- Keeps one row of eight battery cells down in a farm carrier, and serves to hoist the cell stack into its case.
- Datum: the cells' tops, on the row's centre line, at the front end plate's outer face.
- End plates: outer faces 604.5 mm apart, with M5 threads 11 either side of the centre line and 21.5 below the datum.
- A 3 mm rubber strip lies between bar and cells, squeezed to 2.5.
- Each cell has a vent in the middle of its top, which must be free to blow: the first at 48.8, then every 73.
- Room: live copper links start 48 either side of the centre line; the case's lid liner is 41.5 above the cells.
- Load: half of a 100 kg stack in the hoist, and bumps on the road.
- 200 a year.

The bar spans 600 mm with little height above it, so flat strip would bow. I fold a channel from 1.9 mm DC01, 50 wide and 26 high, open upward. It stays 23 mm from the copper links on each side and ends 13 mm under the liner. Zinc plating is enough inside a closed case.

Tabs folded down at both ends hook over the end plates, and two M5 screws in each hold them. The screws are loaded across their axes and the tabs carry the lift directly. Eight 22 mm holes in the web leave the vents open.

For the hoist there are 8 mm holes through both flanges, 70 mm in from the ends. Half the stack puts 245 N on each end, so the bar sees 245 x 70 = 17 N m. Across the hoist holes the section modulus is about 430 mm³, which makes some 40 MPa. The flanges stop 10 mm short of the ends to leave the tabs' bends free. There the flat web, 41 wide, takes the lift alone, and it is the weakest place: 245 x 11 = 2.7 N m on 25 mm³ makes up to 110 MPa. DC01 may yield from 140 MPa, so the bar holds a steady lift by a factor of only 1.3. That is too little, as a hoist jerks. The flanges must run on to 6 mm from the ends, which still clears the tabs' bends by 3.5: 245 x 7 = 1.7 N m then makes 70 MPa, a factor of 2.

The model, in CadQuery:

```python
"""Hold-down bar. A channel along a row of cells, open over their vents; its underside is z = 0, 2.5 above the brief's datum. x runs to the rear from the middle of its length, 302.3 behind the datum. The stack is hoisted by the holes in its flanges; the cells stand on channels hung between the end plates."""

import cadquery as cq

SKIN = 1.52
SHEET = 1.9
STRONG = 3.04
PLATE = 4.76
BEND_RADIUS = {SKIN: 1.6, SHEET: 2.5, STRONG: 3.5, PLATE: 9}  # inside radius of a bend, for each thickness of sheet
CLEAR = {3: 3.4, 4: 4.5, 5: 5.5, 6: 6.6, 8: 9, 10: 11, 12: 13.5}  # ISO 273 medium
TUB_TOP = 638
DECK = TUB_TOP + STRONG
CASE_FLOOR = DECK + SHEET
CELL = (72, 174, 204)
CELL_ROW = 8
CELL_FRONT = -468
CELL_PAD = 3
FILM, SHIMS = 1, 4  # a self-adhesive separator lies between each two cells; those at the front of a row are added or left out until the end pads are squeezed a third
CELL_PITCH = CELL[0] + FILM
CELL_Z = CASE_FLOOR + SKIN + CELL_PAD
CELL_BACK = CELL_FRONT + CELL_ROW * CELL_PITCH - FILM
END_GAP = 4
HOLD_DOWN, HOLD_DOWN_Z, HOLD_DOWN_SCREW, CELL_VENT = (50, 26), CELL_Z + CELL[2] + 2.5, (11, 830), 22
BOTH = (-1, 1)

CELL_X = [CELL_FRONT + CELL[0] / 2 + n * CELL_PITCH for n in range(CELL_ROW)]
CLAMP_X = (CELL_FRONT - SHIMS * FILM - END_GAP, CELL_BACK + END_GAP)
STACK_L, STACK_MID = CLAMP_X[1] - CLAMP_X[0], sum(CLAMP_X) / 2
CELL_VENTS = [(x - STACK_MID, 0) for x in CELL_X]

(width, height), end = HOLD_DOWN, STACK_L / 2 + PLATE
inside = BEND_RADIUS[SHEET]
outside = inside + SHEET
web_end = end - inside
web_width = width - 2 * outside
tab_width = width - 12
tab_bottom = HOLD_DOWN_SCREW[1] - 10 - HOLD_DOWN_Z

# The web and its flanges, which stop 10 short of the ends
hollow = (
    cq.Workplane("XY", origin=(0, 0, SHEET))
    .box(2 * end, width - 2 * SHEET, height, centered=(True, True, False))
    .edges("|X and <Z")
    .fillet(inside)
)
bar = (
    cq.Workplane("XY")
    .box(2 * (end - 10), width, height, centered=(True, True, False))
    .edges("|X and <Z")
    .fillet(outside)
    .cut(hollow)
    .union(cq.Workplane("XY").box(2 * web_end, web_width, SHEET, centered=(True, True, False)))
)


def section(k):
    """A section of the bend at the tab, k of the way round from the web; it narrows from the web to the tab."""
    w = (web_width + (tab_width - web_width) * k) / 2
    low, high = -0.5, SHEET + 0.5
    corners = [(web_end, -w, low), (web_end, w, low), (web_end, w, high), (web_end, -w, high)]
    wire = cq.Wire.makePolygon([cq.Vector(*p) for p in corners], close=True)
    return wire.rotate(cq.Vector(web_end, 0, -inside), cq.Vector(web_end, 1, -inside), 90 * k)


taper = cq.Workplane(obj=cq.Solid.makeLoft([section(k) for k in (0, 0.5, 1)]))
bend = (
    cq.Workplane("YZ", origin=(web_end, 0, 0))
    .rect(width, SHEET, centered=(True, False))
    .revolve(90, (0, -inside), (1, -inside))
    .intersect(taper)
)

# The tabs, with the screw holes into the clamp plates
screws = (
    cq.Workplane("YZ", origin=(end - 1, 0, HOLD_DOWN_SCREW[1] - HOLD_DOWN_Z))
    .pushPoints([(j * HOLD_DOWN_SCREW[0], 0) for j in BOTH])
    .circle(CLEAR[5] / 2)
    .extrude(SHEET + 2)
)
tab = (
    cq.Workplane("XY", origin=(end, 0, tab_bottom))
    .box(SHEET, tab_width, -inside - tab_bottom, centered=(False, True, False))
    .cut(screws)
    .union(bend)
)
bar = bar.union(tab).union(tab.mirror("YZ"))

vents = cq.Workplane("XY", origin=(0, 0, -1)).pushPoints(CELL_VENTS).circle(CELL_VENT / 2).extrude(SHEET + 2)
hoist = (
    cq.Workplane("XZ")
    .pushPoints([(k * (end - 70), height - 9) for k in BOTH])
    .circle(8 / 2)
    .extrude(width, both=True)
)

result = bar.cut(vents).cut(hoist)
```
